A spring balancer helps to hold up a robot's arm. This is its housing, which swings on two pins. Datum: the pins' axis, y forward, in mm.

- Cheeks 330 apart. Each side holds a spherical plain bearing, 55 outside, 20 wide, centred 150 from the middle; its 47 ball is 25 wide.
- Springs of 254 outside. Their 256 plate starts at y −169; its 90 hub reaches −183 and a 30 screw head −203.
- Front cover at y 312: pilot 266, 6 deep; twelve M8 on 283, reaching 10 into this part.
- Rear cover 150 across, three M6 on 130; an assembly jack passes there, 100 across.
- The springs push the front cover forward with up to 32 kN. Off the robot they seat their plate on this part's narrowed rear end and still push with over 11 kN; they are slack only when the cover has come nearly 130 forward.
- Crane-lifted, 120 kg complete.
- Spray; 300 a year.

The 32 kN runs from the front cover back to the two bearings. In a 10 mm wall of 278 mm mean diameter that is 32,000 / 8,700 = 3.7 MPa, so casting sets the wall, not strength. Ductile iron, sand cast, gives tube, bosses, flange and narrowed rear end in one piece.

The bore is 268 mm and stays as cast: the spring plate runs at least 5 mm clear all round and needs no guiding. Only the joints are machined: the front face with its 266 mm pilot, the bearing seats, the boss faces and two lifting pads.

The boss faces stand 162 mm from the middle, 3 mm short of each cheek. The front flange is 18 mm thick, so the M8 holes end inside it. The rear closes in to a 108 mm opening, which passes the jack. M8 eye bolts sit ahead of and behind the pins, so the balancer hangs steady.

The rear cover has no gasket. Without a drain, spray that gets in can stand up to 80 mm deep round the springs, which then rust and may break. So two 8 mm holes run straight down, one at each end, as the barrel tips both ways when the arm swings. The rear one is at y −155. The front one is at y 302, through the flange and midway between two M8 holes: at y 260 it would leave the springs' front end 3 mm deep in water with the nose 14° down. At most 4 mm of water now stays in the bore, and the springs lie clear above it.

Whoever undoes the front cover needs a warning: its screws let go after 10 mm, with over 10 kN still behind it. A stainless steel plate saying that the cover comes off only in a press is wired to the two 5 mm holes in the flange, beside the cover, before the balancer leaves the works.

The part in CadQuery (millimetres):

```python
"""Barrel."""

import math
import cadquery as cq


def up(z, x=0, y=0):
    return cq.Plane((x, y, z), (1, 0, 0), (0, 0, 1))


def down(z, x=0, y=0):
    return cq.Plane((x, y, z), (1, 0, 0), (0, 0, -1))


def right(x, y=0, z=0):
    return cq.Plane((x, y, z), (0, 1, 0), (1, 0, 0))


def left(x, y=0, z=0):
    return cq.Plane((x, y, z), (0, 1, 0), (-1, 0, 0))


def front(y, x=0, z=0):
    return cq.Plane((x, y, z), (1, 0, 0), (0, 1, 0))


def back(y, x=0, z=0):
    return cq.Plane((x, y, z), (1, 0, 0), (0, -1, 0))


def polar(radius, angle):
    return radius * math.cos(math.radians(angle)), radius * math.sin(math.radians(angle))


def circle_of(count, pitch_d, start=0):
    return tuple(polar(pitch_d / 2, start + 360 * k / count) for k in range(count))


MIDDLE = ((0, 0),)
STOCK = 3  # left on cast faces that are machined
BLEND = 6  # where one cast wall meets another
LEAD = 1  # lead-in of seats and spigots
TIGHT = 0.01
GE35_OUTSIDE, GE35_BALL_D = 55, 47
CHEEK_GAP = 330
BARREL_D, BARREL_FLANGE, BARREL_REAR, BARREL_FRONT = 288, 314, -240, 312
BARREL_BORE, BARREL_MOUTH = 268, 266
BARREL_OUTSIDE = ((78, BARREL_REAR), (80, -226, 6), (BARREL_D / 2, -178, 24), (BARREL_D / 2, 292, 4), (BARREL_FLANGE / 2, 294, 3), (BARREL_FLANGE / 2, BARREL_FRONT + STOCK))
BARREL_INSIDE = ((54, BARREL_REAR - 1), (54, -218, 5), (74, -214, 10), (BARREL_BORE / 2, -172, 14), (BARREL_BORE / 2, 272, 10),
                 (BARREL_MOUTH / 2 - STOCK, 282, 10), (BARREL_MOUTH / 2 - STOCK, BARREL_FRONT + STOCK + 1))
BARREL_BOSS = CHEEK_GAP / 2 - 3
EYE_BOLTS_Y = (-135, 220)
EYE_BOLTS = tuple(up(BARREL_D / 2 + 3, 0, y) for y in EYE_BOLTS_Y)
DRAINS = tuple(down(-BARREL_FLANGE / 2, 0, y) for y in (-155, BARREL_FRONT - 10))  # one at each end, as the barrel tips both ways


def to_axis(line):
    """An open line of (radius, height), closed along the axis."""
    return ((0, line[0][1]), *line, (0, line[-1][1]))


def outline(points):
    """A sketch through (u, v) or (u, v, radius)."""
    corners = [p[:2] for p in points]
    sketch = cq.Sketch().polygon([*corners, corners[0]])
    for point in points:
        if len(point) == 3:
            sketch = sketch.reset().vertices(cq.selectors.NearestToPointSelector(point[:2])).fillet(point[2])
    return sketch.reset()


def turned(profile, plane, spot=(0, 0)):
    """Revolves (radius, height) about the plane's normal."""
    section = cq.Plane(plane.toWorldCoords(spot), plane.xDir, plane.yDir * -1)
    return cq.Workplane(section).polyline(profile).close().revolve(360, (0, 0, 0), (0, 1, 0))


def seat(body, plane, d, height, lead=0):
    r = d / 2
    mouth = ((r, height - lead), (r + lead + 0.5, height + 0.5)) if lead else ((r, height + 0.5),)
    return body.cut(turned(to_axis(((r, 0), *mouth)), plane))


def drill(body, plane, spots, d, depth, thread=0, tap_drill=0):
    r, core = d / 2, (tap_drill or d) / 2
    wall = ((r, -thread), (core, -thread)) if thread else ()
    profile = ((0, 2), (r, 2), *wall, (core, -depth), (0, -depth - core * math.tan(math.radians(20))))
    for spot in spots:
        body = body.cut(turned(profile, plane, spot))
    return body


# casting
barrel = cq.Workplane("XY").placeSketch(outline(to_axis(BARREL_OUTSIDE))).revolve(360, (0, 0, 0), (0, 1, 0))

for face, x0, x1 in ((right(0), 120, 155), (left(0), -155, -120)):
    barrel = (
        barrel.union(turned(to_axis(((54, 110), (44, BARREL_BOSS + STOCK))), face))
        .edges(cq.selectors.BoxSelector((x0, -60, -60), (x1, 60, 60), boundingbox=True))
        .fillet(2 * BLEND)
    )

for face, y in zip(EYE_BOLTS, EYE_BOLTS_Y):
    barrel = (
        barrel.union(turned(to_axis(((20, -16), (14, STOCK))), face))
        .edges(cq.selectors.BoxSelector((-25, y - 25, 135), (25, y + 25, 148), boundingbox=True))
        .fillet(BLEND / 2)
    )

inside = cq.Workplane("XY").placeSketch(outline(to_axis(BARREL_INSIDE))).revolve(360, (0, 0, 0), (0, 1, 0))
barrel = barrel.cut(inside)

# cover face and cover pilot
barrel = seat(barrel, front(BARREL_FRONT), BARREL_FLANGE + 6, STOCK)
barrel = seat(barrel, front(BARREL_FRONT - 8), BARREL_MOUTH, 8, LEAD)

# trunnion face, bearing seat and room for the ball
for side, sign in ((right, 1), (left, -1)):
    barrel = seat(barrel, side(sign * BARREL_BOSS), 100, STOCK)
    barrel = seat(barrel, side(sign * (BARREL_BOSS - 22)), GE35_OUTSIDE - TIGHT, 22, LEAD)
    barrel = seat(barrel, side(sign * (BARREL_BOSS - 32)), GE35_BALL_D, 10)

# eye bolt seats
for face in EYE_BOLTS:
    barrel = seat(barrel, face, 36, STOCK)
    barrel = drill(barrel, face, MIDDLE, 8, 20, thread=17.5, tap_drill=6.8)

# front cover bolts, M8
barrel = drill(barrel, front(BARREL_FRONT), circle_of(12, 283, 15), 8, 16, thread=13, tap_drill=6.8)
barrel = drill(barrel, front(BARREL_FRONT), (polar(151.5, -30), polar(151.5, -52)), 5, 20)  # these two take the warning plate's wire

for face in DRAINS:
    barrel = drill(barrel, face, MIDDLE, 8, 30)

# rear cover bolts, M6
barrel = drill(barrel, back(BARREL_REAR), circle_of(3, 130, 90), 6, 30, thread=28, tap_drill=5)

result = barrel
```
